Two intermediate gears in a robot's forearm drive turn freely on one fixed pin, side by side, each in its own gear train. Design the pin. One per robot, 12 a year.

Heights are measured from the milled face of the iron housing that holds the pin.

- Housing: reamed hole of 18 mm, 21 deep.
- Gears: 16 wide, at heights 9 to 25 and 31 to 47. Each runs on two ball bearings of 15 × 28 × 7, and a loose spacer keeps the two gears apart.
- The lower bearing may be touched only on its inner ring.
- A standard 15 mm circlip, 1 thick, keeps the upper gear on.
- The case's inner wall is at height 53.
- Load: up to 2 kN across each gear, in directions that change with the drive.
- The pin runs in gear oil and cannot be reached once the case is closed.

Held at one end only, the pin bends most where the 15 mm journal begins, at height 9. If both gears pull the same way, the moment there is 2 × 30 + 2 × 8 = 76 N m, or 230 MPa. In both directions, that would in time crack even heat-treated 42CrMo4 at a sharp corner, so this one has a radius of 0.3 mm, the most that the bearing clears. The peak is then about 2.4 × 230, or 550 MPa, against the 500 or so that this steel bears in reversed bending, so the radius alone is not enough. The pin is also nitrided, 0.3 mm deep, which raises what such a corner bears by half or more, to at least 750 MPa. Mild steel would break. The shank's corner under the collar, at 112 N m and 195 MPa, must not be sharp either: it has a radius of 0.5 mm, and the housing's designer is asked for a chamfer of 1 mm on the hole to clear it.

The shank is 18.04 mm for a reamed hole of 18, and goes in frozen. Liquid nitrogen shrinks it by only 0.036 mm, so the housing is also warmed to 100 °C round the hole, which opens it by about 0.015 mm. It needs no screw or nut that could work loose inside the closed case.

A 24 mm collar seats on the housing and sets the height. Above it, a step of 18.6 mm touches only the bearing's inner ring.

The journal is 14.99 mm, so the bearings slide on by hand. Its groove for the circlip starts at height 47, exactly at the upper gear's face. The pin ends at 50.5, 2.5 mm short of the case.

It is turned from bar and nitrided, and journal and shank are then ground, which may take no more than 0.03 mm off the hard skin.

CAD program (CadQuery, mm):

```python
"""Long idler stud."""

import cadquery as cq

STUD_SHANK = (18, 20)

CLIP_SIZE, CLIP_GROOVE, CLIP_WIDTH = 15, 14.3, 1.1  # Idler circlip, DIN 471

IDLER_W = 16
IDLER_BEARING = (15, 28, 7)
LONG_STUD = (9, 31)
STUD_R = IDLER_BEARING[0] / 2 - 0.005
JOURNAL_ROOT, SHANK_ROOT = 0.3, 0.5  # radii against cracks: the most that the bearing clears; and under the collar, inside the hole's chamfer of 1

shank, end = STUD_SHANK[0] / 2 + 0.02, LONG_STUD[-1] + IDLER_W + 3.5
seat = LONG_STUD[0]

stud = (
    cq.Workplane("XZ")
    .moveTo(0, -STUD_SHANK[1])
    .lineTo(shank - 1, -STUD_SHANK[1])
    .lineTo(shank, -STUD_SHANK[1] + 1)
    .lineTo(shank, -SHANK_ROOT)
    .tangentArcPoint((shank + SHANK_ROOT, 0), relative=False)
    .lineTo(12, 0)
    .lineTo(12, seat - 2 - 0.5)
    .lineTo(12 - 0.5, seat - 2)
    .lineTo(9.3, seat - 2)
    .lineTo(9.3, seat)
    .lineTo(STUD_R + JOURNAL_ROOT, seat)
    .tangentArcPoint((STUD_R, seat + JOURNAL_ROOT), relative=False)
    .lineTo(STUD_R, end - 0.5)
    .lineTo(STUD_R - 0.5, end)
    .lineTo(0, end)
    .close()
    .revolve(360, (0, 0, 0), (0, 1, 0))
)

# The groove of the ring that holds the bearing's face
groove = (
    cq.Workplane("XY", origin=(0, 0, LONG_STUD[-1] + IDLER_W))
    .circle(CLIP_SIZE - CLIP_GROOVE / 2)
    .circle(CLIP_GROOVE / 2)
    .extrude(CLIP_WIDTH)
)

result = stud.cut(groove)
```
